A hinged hood of 2 mm steel sheet is bent across its width, and its two faces meet at 127° inside. Most of the sheet is cut away for a window. Each side has a flange 32 deep, which stops 17 mm short of the crease on both faces, so the hood flexes there. Design the piece that ties the flanges together; one goes inside each side, welded on, 60 a year. The bend between face and flange has an inside radius of 2. Between flange and window pane there is 34 mm of room. The worst load is a 100 N tug on the handle, 0.43 m from the crease, shared by both sides.

The tug puts 43 N m on the crease, so about 21.5 N m on each gusset. In its own plane a flat plate takes that easily, and it needs no bending: I laser cut it from 3 mm S235, and it is painted with the hood after welding.

It is a shallow V that follows the two faces. Each leg reaches 60 mm from the crease, so it overlaps its flange by 43 mm for the weld. The legs start 4.5 mm inside the hood's outer face, which clears the 2 mm sheet and the bend's radius, and end level with the flange's edge. That makes them 27.5 wide: 21.5 N m over 3 × 27.5² / 6 = 378 mm³ is about 57 MPa.

The inner corner has a radius of 12, so that the stress doesn't gather there. At 3 mm thick the plate stays far from the window.

The part in FreeCAD (millimetres):

```python
"""Upper hood gusset."""

import math

import FreeCAD as App
import Part
from FreeCAD import Vector


def polar(radius, angle):
    return radius * math.cos(math.radians(angle)), radius * math.sin(math.radians(angle))


def moved(points, du=0, dv=0):
    return [(u + du, v + dv) for u, v in points]


HOOD_T = 2
HOOD_FLANGE = 32
HOOD_PROFILE = ((766, 433), (412, 433), (212, 168), (212, 3), (230, 3))
HOOD_GUSSET_T = 3
HOOD_GUSSET_LEG = 60


def hood_crease(number):
    """Half the turn at the upper (0) or lower (1) crease."""
    a, b, c = HOOD_PROFILE[number:number + 3]
    before = math.atan2(a[1] - b[1], a[0] - b[0])
    after = math.atan2(b[1] - c[1], b[0] - c[0])
    return math.degrees(abs(after - before)) / 2


def rounded_corner(v, radius, half):
    """Right end, middle and left end of the arc that rounds a corner at (0, v), whose sides rise at the angle half."""
    centre = v + radius / math.cos(math.radians(half))
    du, dv = polar(radius, half - 90)
    return Vector(du, centre + dv, 0), Vector(0, centre - radius, 0), Vector(-du, centre + dv, 0)


def hood_gusset(number):
    """It lies inside the side flanges, and bridges their gap at a crease."""
    half, near = hood_crease(number), 2 * HOOD_T + 0.5
    leg, stretch = polar(HOOD_GUSSET_LEG, half), 1 / math.cos(math.radians(half))
    ends = [moved([polar(inset, 90 + half)], *leg)[0] for inset in (near, HOOD_FLANGE)]
    right = [Vector(u, v, 0) for u, v in ends]
    left = [Vector(-u, v, 0) for u, v in reversed(ends)]
    inner = rounded_corner(near * stretch, 4, half)
    outer = rounded_corner(HOOD_FLANGE * stretch, 12, half)
    edges = [
        *Part.makePolygon([inner[0], *right, outer[0]]).Edges,
        Part.Arc(*outer).toShape(),
        *Part.makePolygon([outer[2], *left, inner[2]]).Edges,
        Part.Arc(*reversed(inner)).toShape(),
    ]
    return Part.Face(Part.Wire(edges))


def make_upper_hood_gusset():
    return hood_gusset(0).extrude(Vector(0, 0, HOOD_GUSSET_T))


result = make_upper_hood_gusset()
Part.show(result)
```
